We need a cover that keeps grass and knocks off the boards on the right side of a drone body. It must come off without tools once the top plate is lifted. Datum: midpoint of the motors on the ground; x right, y forward, z up.

Two 5 mm posts stand at (16.25, −24) and (17.75, 81.5), from the bottom plate at z 6 to the top plate at z 41, which is 2 thick with its edge at x 18.7 to 21.2. Arms cross x 26 at y −12 (41.5 degrees, rising inward) and y 67 (15.8 degrees, falling inward). They are 12.8 wide, with a clamp plate on top up to z 15 and motor wires above that.

Two 20 mm battery straps pass down beside the top plate's edge. A USB-C plug, 12.35 x 6.5, enters at y 32 with its axis at z 27 to 31. Propeller discs of 88.9 radius turn about (117.5, ±93.2); stay 5 mm clear. Yearly need: 300.

Two sleeves on the posts hold the cover, so it needs no screws. That calls for a soft material: TPU, injection moulded. Each bore is 5.3 mm with three flats that press 0.15 mm into the post, and a lead-in below. The rear sleeve is 35.3 mm long, so the two plates squeeze it by 0.3. The front one is 29 mm.

The wall is about 2 mm thick, 3 along the rear flank, and bulges to x 28.6 amidships. It draws in toward the front, where its corner passes the propeller disc at 5.6 mm.

Two arches rise to z 18, which leaves 3 mm over the clamp plate for the motor wires. Beside the top plate the roof is cut back, so a gap of at least 2.2 mm runs for 61 mm, enough for both straps. The USB window is 16 x 12 mm, centred at z 29, and passes the plug at either end of its range. Three shallow grooves mark the rear flank.

The model, in FreeCAD:

```python
"""Right cover."""

import math

import FreeCAD as App
import Part
from FreeCAD import Vector

MOTOR_X = 117.5
TOP_T = 2
STANDOFF_D, STANDOFF_L = 5, 35
ARM_Z = 6  # top of the bottom plate, on which the cover stands
TOP_Z = ARM_Z + STANDOFF_L
DECK_Z = TOP_Z + TOP_T
FRONT_POST = (17.75, 81.5)
REAR_POST = (16.25, -24)
NOSE_Y, TAIL_Y = 119.8, -95
LEAD_IN = 0.4  # a side, at the foot of each sleeve's bore
FIT_PLAY = 0.3  # between faces that only pass each other
GRIP, PINCH = 0.15, 0.3  # soft fittings are drawn free: so far a side into what they grip, and so much longer than their room
CENTRE_BAY_Y = 32
TOP_OUTLINE = [
    (21.3, NOSE_Y, 4), (21.3, 111.5, 4), (18.7, 108, 4), (18.7, 88, 4), (21.2, 84.5, 4), (21.2, 78.5, 4), (19, 75, 4),
    (18.7, -18.5, 4), (19.8, -21.5, 4), (19.8, -26.5, 4), (18.2, -29.5, 4), (18.2, -61, 10), (19.3, -70, 10),
    (19.5, TAIL_Y, 3.5), (10.3, TAIL_Y, 3.5), (0, -80.3, 4),
]
SLEEVE_R, SLEEVE_BORE, FRONT_SLEEVE_H = 3.9, STANDOFF_D + FIT_PLAY, 29
SLEEVE_H = STANDOFF_L + PINCH  # squeezed between bottom and top plate
SLEEVE_LANDS, SLEEVE_LEAD = 3, 2  # flats in the bore grip the standoff
COVER_PLAN = [(17, -27.6), (20.8, -27.4), (23.5, -21), (28.6, -10), (28.6, 14), (26, 69.5), (21.2, 77.5), (17, 79)]
COVER_SECTION = [(12, ARM_Z), (25.8, ARM_Z), (28.6, 18), (28.6, 33), (20.9, DECK_Z), (12, DECK_Z)]
COVER_ROOM_PLAN = [(12, -20.2), (20.4, -20.2), (26.6, -7), (26.6, 14), (24, 68), (20, 74.3), (12, 74.3)]
COVER_ROOM_SECTION = [(12, ARM_Z), (23.8, ARM_Z), (26.6, 18), (26.6, 32), (18.8, TOP_Z), (12, TOP_Z)]
STRAP_GAP = [(12, -11.5), (19.4, -11.5), (21.5, -6), (24, 0), (21.2, 55), (19.3, 59.5), (12, 59.5)]
REAR_ARCH = [(-20.2, ARM_Z), (-20.2, 15.3), (-11, 18), (0, 18), (4, ARM_Z)]  # over the arm and its motor wires
FRONT_ARCH = [(51, ARM_Z), (55, 18), (71.5, 18), (74.3, 15.3), (74.3, ARM_Z)]
USB_Z, USB_L, USB_H, USB_R = 29, 16, 12, 2  # passes a USB-C plug of 12.35 x 6.5 to a socket above or below the upper board
GILL_ZS, GILL_L, GILL_W, GILL_DEPTH = (22, 26.5, 31), 11, 3, 1


def about_y(half):
    """A right half, completed by its left one."""
    return [*half, *[(-x, *rest) for x, *rest in reversed(half) if x]]


def profile(corners, z):
    """A closed outline at height z through corners (x, y, radius)."""
    points = [Vector(x, y, z) for x, y, _ in corners]
    arcs = []
    for i, (_, _, radius) in enumerate(corners):
        corner = points[i]
        back = (points[i - 1] - corner).normalize()
        ahead = (points[(i + 1) % len(points)] - corner).normalize()
        half_angle = back.getAngle(ahead) / 2
        reach = radius / math.tan(half_angle)
        inward = (back + ahead).normalize()
        middle = corner + inward * (radius / math.sin(half_angle) - radius)
        arcs.append((corner + back * reach, middle, corner + ahead * reach))
    edges = []
    for i, (start, middle, end) in enumerate(arcs):
        edges.append(Part.LineSegment(arcs[i - 1][2], start).toShape())
        edges.append(Part.Arc(start, middle, end).toShape())
    return Part.Face(Part.Wire(edges))


def prism(points, path):
    """A closed polygon through the points, drawn out along the path."""
    return Part.Face(Part.makePolygon([*points, points[0]])).extrude(path)


def plan_prism(corners, bottom, top):
    """A plan of corners (x, y), drawn out from bottom to top."""
    return prism([Vector(x, y, bottom) for x, y in corners], Vector(0, 0, top - bottom))


def section_prism(corners):
    """A section of corners (x, z), drawn out from tail to nose."""
    return prism([Vector(x, TAIL_Y, z) for x, z in corners], Vector(0, NOSE_Y - TAIL_Y, 0))


def sleeve_bore():
    """The room of a standoff in a sleeve: round with flat lands that grip, and a lead-in below."""
    land = STANDOFF_D / 2 - GRIP
    corner_r = land / math.cos(math.pi / SLEEVE_LANDS)
    angles = [2 * math.pi * i / SLEEVE_LANDS for i in range(SLEEVE_LANDS)]
    lands = prism([Vector(corner_r * math.cos(a), corner_r * math.sin(a), 0) for a in angles], Vector(0, 0, SLEEVE_H))
    bore = Part.makeCylinder(SLEEVE_BORE / 2, SLEEVE_H).common(lands)
    lead = Part.makeCone(SLEEVE_BORE / 2 + LEAD_IN, land - GRIP, SLEEVE_LEAD)
    return bore.fuse(lead).removeSplitter()


def cover_body():
    """The outside of the right cover, with its gills."""
    (rear_x, rear_y), (front_x, front_y) = COVER_PLAN[2:4]
    facet = Vector(front_x - rear_x, front_y - rear_y, 0).normalize()
    outward = facet.cross(Vector(0, 0, 1))
    body = plan_prism(COVER_PLAN, ARM_Z, DECK_Z).common(section_prism(COVER_SECTION))
    for z in GILL_ZS:
        centre = Vector(rear_x, rear_y, z)
        rise = Vector(0, 0, GILL_W / 2)
        depth = outward * GILL_DEPTH
        gill = prism([centre - depth, centre + rise, centre + depth, centre - rise], facet * GILL_L)
        body = body.cut(gill)
    return body


def make_right_cover():
    cover = cover_body()
    room = plan_prism(COVER_ROOM_PLAN, ARM_Z, TOP_Z).common(section_prism(COVER_ROOM_SECTION))
    cover = cover.cut(room)
    cover = cover.cut(plan_prism(STRAP_GAP, ARM_Z, DECK_Z))
    for arch in (REAR_ARCH, FRONT_ARCH):
        cover = cover.cut(prism([Vector(0, y, z) for y, z in arch], Vector(MOTOR_X, 0, 0)))
    top = profile(about_y(TOP_OUTLINE), TOP_Z - FIT_PLAY).makeOffset2D(FIT_PLAY)
    cover = cover.cut(top.extrude(Vector(0, 0, TOP_T + FIT_PLAY)))
    for post, height in ((REAR_POST, SLEEVE_H), (FRONT_POST, FRONT_SLEEVE_H)):
        foot = Vector(*post, ARM_Z)
        cover = cover.fuse(Part.makeCylinder(SLEEVE_R, height, foot)).removeSplitter()
        cover = cover.cut(sleeve_bore().translated(foot))
    usb = Part.makeBox(MOTOR_X, USB_L, USB_H, Vector(0, CENTRE_BAY_Y - USB_L / 2, USB_Z - USB_H / 2))
    usb = usb.makeFillet(USB_R, [e for e in usb.Edges if e.Length > USB_L + 1])
    return cover.cut(usb).removeSplitter()


result = make_right_cover()
Part.show(result)
```
